A tractor's steered wheel hangs from this level member, between walls 242 mm ahead of the steering axis and 280 behind, and shelves 215 to either side. From below, on the axis, comes a slewing ring's race: pilot 170, outside 250, eight M12 on a 205 circle. A gearmotor sits on top 198 behind, with an 80 pilot and four M8 at ±58 across, 5 and 45 further back. An angle encoder sits 144 left (here and below, left as seen from the front) and 124.75 behind, with a 60 pilot and M5 at ±42 fore and aft. At radius 190, M12 × 1 switches stand 95° and M12 stop posts 103.5° either way from ahead. M5 screws hold a cable guide (±92 across, ±96 along), a cable bracket (160 left, ±9) and a motor drive (155 left, 222 behind, ±48 by ±12). The wheel pushes up with 4.7 kN, and 2.3 kN acts level, 500 below. Sixty a year.

Everything that steers must keep its centre distance, so one thick plate carries ring, gearmotor and encoder. I cut it from 20 mm S235, 430 wide, and weld it in. The three pilots are machined only afterwards, in one set-up, because welding would move them.

The level force gives 2.3 × 0.5 = 1.15 kNm, of which 0.62 falls behind the ring. With 0.61 from the wheel's load on supported ends, 1.23 kNm bends the section beside the ring's hole. Some 239 mm of width is left there, 18 mm thick under the ring's seat, so the stress is about 95 MPa.

That seat is a 256 mm recess, 2 mm deep, cut from below. It gives the race a flat face on a plate that has been welded.

The M5 and M8 threads are blind from above, so no screw end reaches the turning ring. Race and stop posts get 13.5 mm clearance holes, bolted from the top.

The part in CadQuery (millimetres):

```python
"""Drive deck. The steering axis stands at x = 0, y = 440; the front faces -y, the brief's left is -x, and the top face is z = 0."""

import math
import cadquery as cq

wall_thick = 8
deck_thick = 20
nose_y = 190
front_wall_y = 720
deck_half = 215
race_seat = (256, 2)  # faced under the deck after welding
deck_tooling_holes = [(x, y) for x in (-180, 180) for y in (230, 705)]
steer_y = 440
switch_angle = 95
stop_angle = 96
ring_module = 3
ring_teeth = 110
pinion_teeth = 22
angle_teeth = 17
angle_offset = 15
angle_pilot = 60
angle_screws = [(0, -42), (0, 42)]
loop_radii = (60, 85, 125, 135)
cleat_size = (12, 20, 68)
slide_screws = [(x, y) for x in (-92, 92) for y in (-96, 96)]
bracket_foot = (31, 19)
foot_screw_y = 9
ring_pilot = 170
inner_circle = 102.5
stop_circle = 190
stop_d = 25
reducer_pilot = 80
reducer_screws = [(x, y) for x in (-58, 58) for y in (5, 45)]
loose_fit = 0.2
steering_drive = ((-155, 662), [(x, y) for x in (-48, 48) for y in (-12, 12)])
pitches = {3: 0.5, 4: 0.7, 5: 0.8, 6: 1, 8: 1.25, 10: 1.5, 12: 1.75, 16: 2}
clearance = {3: 3.4, 4: 4.5, 5: 5.5, 6: 6.6, 8: 9, 10: 11, 12: 13.5, 16: 17.5}
ring_seat = ring_pilot + loose_fit
pinion_y = steer_y + ring_module * (ring_teeth + pinion_teeth) / 2
angle_reach, angle_turn = ring_module * (ring_teeth + angle_teeth) / 2, 90 + 360 * angle_offset / ring_teeth
angle_at = (angle_reach * math.cos(math.radians(angle_turn)), steer_y + angle_reach * math.sin(math.radians(angle_turn)))
angle_encoder = (angle_at, angle_screws)
bracket_x = -loop_radii[3] - cleat_size[0] / 2


def circle_of(radius, count, start=0):
    return [(radius * math.cos(math.radians(start + 360 * k / count)), radius * math.sin(math.radians(start + 360 * k / count))) for k in range(count)]


def moved(at, points):
    return [(at[0] + x, at[1] + y) for x, y in points]


def screws_of(*units):
    return [point for at, points in units for point in moved(at, points)]


def from_front(angle):
    """A place on the stop circle, so many degrees round from straight ahead."""
    return stop_circle * math.sin(math.radians(angle)), -stop_circle * math.cos(math.radians(angle))


slide_posts_at = moved((0, steer_y), slide_screws)
cable_bracket_screws = [(bracket_x - bracket_foot[1], steer_y + side * foot_screw_y) for side in (-1, 1)]
inner_bolts = circle_of(inner_circle, 8, 22.5)
post_angle = stop_angle + 2 * math.degrees(math.asin(stop_d / 2 / stop_circle))
stops_at = moved((0, steer_y), [from_front(-post_angle), from_front(post_angle)])
limits_at = moved((0, steer_y), [from_front(-switch_angle), from_front(switch_angle)])


def core_of(d):
    """The tapping drill, to DIN 336."""
    return {3: 2.5, 4: 3.3, 5: 4.2, 6: 5, 8: 6.8, 10: 8.5, 12: 10.2}[d]


def tapped(d, depth, point=140):
    """A blind thread, drilled three pitches deeper."""
    core = core_of(d) / 2
    drill_depth = depth + 3 * pitches[d]
    tip = drill_depth + core / math.tan(math.radians(point / 2))
    return (
        cq.Workplane("XZ")
        .polyline([(0, 0), (d / 2, 0), (d / 2, -depth), (core, -depth), (core, -drill_depth), (0, -tip)])
        .close()
        .revolve(360, (0, 0), (0, 1))
        .val()
    )


deck_threads = [(5, 11, screws_of(steering_drive, angle_encoder) + cable_bracket_screws + slide_posts_at), (8, 13, moved((0, pinion_y), reducer_screws))]

deck = (
    cq.Workplane("XY")
    .moveTo(0, (nose_y + wall_thick + front_wall_y) / 2)
    .rect(2 * deck_half, front_wall_y - nose_y - wall_thick)
    .extrude(-deck_thick)
    .pushPoints([(0, steer_y)]).hole(ring_seat)  # takes the slewing ring's pilot
    .pushPoints([(0, pinion_y)]).hole(reducer_pilot)
    .pushPoints([angle_at]).hole(angle_pilot)
    .pushPoints(moved((0, steer_y), inner_bolts) + stops_at).hole(clearance[12])
    .pushPoints(limits_at).hole(12)  # M12 x 1
    .pushPoints(deck_tooling_holes).hole(clearance[6])
)
for d, depth, points in deck_threads:
    thread = tapped(d, depth)
    deck = deck.pushPoints(points).cutEach(lambda loc: thread.moved(loc), True)

seat_d, seat_depth = race_seat
deck = deck.cut(cq.Workplane("XY", origin=(0, steer_y, -deck_thick)).circle(seat_d / 2).extrude(seat_depth))

result = deck
```
